- Carries the die of a tablet press on the machine's bed, and one end of the feed table.
- Datum: the bed's machined top, z = 0. The bed has a 205 mm bore and eight M12 threads on a 236 mm circle, the first at 22.5° from the x axis.
- Die: 109.97 mm body that runs on down through the bed, with a collar 129.5 mm across from z = 32 to 52. It goes in and out from above.
- A nut M135 x 2 presses on the collar from z = 52 upward.
- Feed table: underside at z = 72, with M10 screws at x = ±45, y = ±70 mm that reach 21 mm below it.
- Loads: powder friction drags the die down, at most with the ram's 588 kN. A jammed lower punch pushes it up with 294 kN.
- The sheet over the bed has a 262 mm opening for this part.
- Chlorine dust; 60 a year.

Die, bed and nut share one axis, so this is a turned part, from duplex stainless 1.4462. Spigot, flange seat and die bore are cut in one chucking, which puts the die true to the bed.

A 204.95 mm spigot, 15 mm deep, centres it in the bed. The 110 mm bore guides the die from there up to z = 32, where a ledge carries its collar. After the edge breaks about 2,740 mm² bears: 588,000 / 2,740 = 215 MPa at the very worst, which this steel stands.

For the upward push the flange is 260 mm across and 22 mm thick. 294 kN round the 190 mm body is 493 N/mm; on the 23 mm lever to the screws it bends the flange with 140 MPa. Each of the eight M12 screws takes 37 kN.

The body is 190 mm across because the table's M10 threads lie 83 mm from the axis. They then have about 7 mm of steel outside them and 10 mm toward the nut's thread. They are 23 mm deep.

C45 would bear the loads too, but it rusts in chlorine dust, blackened or not, and rust seizes the nut and the die, which has only 0.03 mm of play in its bore. Hence the duplex steel. It yields at 450 MPa, over twice the 215 MPa on the ledge; plain 304 or 316 yields at about 200 MPa, which is too little. Stainless steel galls on stainless steel, so the die's bore, the nut's thread and the M10 threads get anti-seize paste, of PTFE in fluorinated oil: chlorine powder can set common grease alight.

CAD program (FreeCAD, mm):

```python
"""Die holder, of duplex stainless 1.4462. Its flange stands on the machined bed, in an opening of the cover."""

import math
import FreeCAD as App
import Part
from FreeCAD import Vector

UP = (0, 0, 1)
DOWN = (0, 0, -1)
SIDES = (-1, 1)


def level(points, z):
    return [(x, y, z) for x, y in points]


def circle_of(d, count, start=0):
    return [(d / 2 * math.cos(math.radians(start + k * 360 / count)), d / 2 * math.sin(math.radians(start + k * 360 / count))) for k in range(count)]


PITCH = {3: 0.5, 4: 0.7, 5: 0.8, 6: 1, 8: 1.25, 10: 1.5, 12: 1.75, 16: 2, 24: 3}
CLEAR = {3: 3.4, 4: 4.5, 5: 5.5, 6: 6.6, 8: 9, 10: 11, 12: 13.5, 16: 17.5}
SEAT_PLAY = 0.05
LEAD_IN = 1.5
DECK_Z = 900
SKIN = 1.5
TABLE_Z = 980
BED_T = TABLE_Z - SKIN - DECK_Z
BED_TOP = DECK_Z + BED_T
DIE_FACE_Z = 1070
DIE_D = 110
DIE_HEAD_D = 130
DIE_HEAD_H = 20
DIE_NUT_THREAD = (135, 2)
DIE_NUT_IN = 20
HOLDER_D, HOLDER_FLANGE_D, HOLDER_FLANGE_T, HOLDER_BOLTS, HOLDER_SPIGOT_D, HOLDER_SPIGOT_H = 190, 260, 22, circle_of(236, 8, 22.5), 205, 15
FEED_T = 19.5
FEED_Z = DIE_FACE_Z - FEED_T
DIE_NUT_Z = FEED_Z - DIE_NUT_IN
FEED_BOLTS = [(i * 45, j * 70) for i in SIDES for j in SIDES]
HOLDER_THREADS = (10, level(FEED_BOLTS, FEED_Z - BED_TOP), DOWN, 23)


def bore(part, d, starts, way, depth):
    for start in starts:
        part = part.cut(Part.makeCylinder(d / 2, depth, Vector(*start), Vector(*way)))
    return part


def drill(part, d, starts, way, depth):
    """Blind holes that end in the drill's point."""
    for start in starts:
        start, axis = Vector(*start), Vector(*way)
        tool = Part.makeCylinder(d / 2, depth, start, axis)
        point = Part.makeCone(d / 2, 0, 0.3 * d, start + axis * depth, axis)
        part = part.cut(tool.fuse(point))
    return part


def core_drill(d, pitch):
    """The stock drill for a tapped hole."""
    return round(d - pitch + 0.01, 1) if d - pitch < 13 else int(2 * (d - pitch)) / 2


def tap(part, d, starts, way, depth):
    """Blind threads, with three pitches of core hole below them."""
    pitch = PITCH[d]
    part = drill(part, core_drill(d, pitch), starts, way, depth + 3 * pitch)
    return bore(part, d, starts, way, depth)


def screw_socket(thread, mouth, floor):
    """The outline of an inside thread, from its chamfered mouth to the end of its relief."""
    (d, pitch), way = thread, 1 if floor > mouth else -1
    relief = floor - way * 2 * pitch
    return [(d + 2, mouth), (d, mouth + way), (d, relief), (d + 0.5, relief), (d + 0.5, floor)]


def rims(part, *corners):
    """The circular edges about z at these (diameter, height) corners."""
    return [edge for edge in part.Edges if isinstance(edge.Curve, Part.Circle) for d, z in corners
            if abs(2 * edge.Curve.Radius - d) + (edge.Curve.Center - Vector(0, 0, z)).Length < 0.001]


def turned(profile):
    """Revolves (diameter, height) points about z."""
    points = [Vector(d / 2, 0, z) for d, z in profile]
    section = Part.Face(Part.makePolygon(points + points[:1]))
    return section.revolve(Vector(0, 0, 0), Vector(0, 0, 1), 360)


top, floor = FEED_Z - BED_TOP, DIE_NUT_Z - DIE_HEAD_H - BED_TOP
part = turned([(DIE_D, -HOLDER_SPIGOT_H), (HOLDER_SPIGOT_D - 3, -HOLDER_SPIGOT_H), (HOLDER_SPIGOT_D - SEAT_PLAY, 2 - HOLDER_SPIGOT_H), (HOLDER_SPIGOT_D - SEAT_PLAY, 0), (HOLDER_FLANGE_D, 0),
               (HOLDER_FLANGE_D, HOLDER_FLANGE_T), (HOLDER_D, HOLDER_FLANGE_T), (HOLDER_D, top), *screw_socket(DIE_NUT_THREAD, top, top - DIE_NUT_IN - 3),
               (DIE_HEAD_D, top - DIE_NUT_IN - 3), (DIE_HEAD_D, floor), (DIE_D, floor)])
part = part.makeChamfer(LEAD_IN, rims(part, (DIE_D, floor), (HOLDER_D, top), (HOLDER_FLANGE_D, HOLDER_FLANGE_T)))
part = part.makeFillet(3, rims(part, (HOLDER_D, HOLDER_FLANGE_T)))
part = bore(part, CLEAR[12], level(HOLDER_BOLTS, 0), UP, HOLDER_FLANGE_T)
part = tap(part, *HOLDER_THREADS)

result = part
Part.show(result)
```
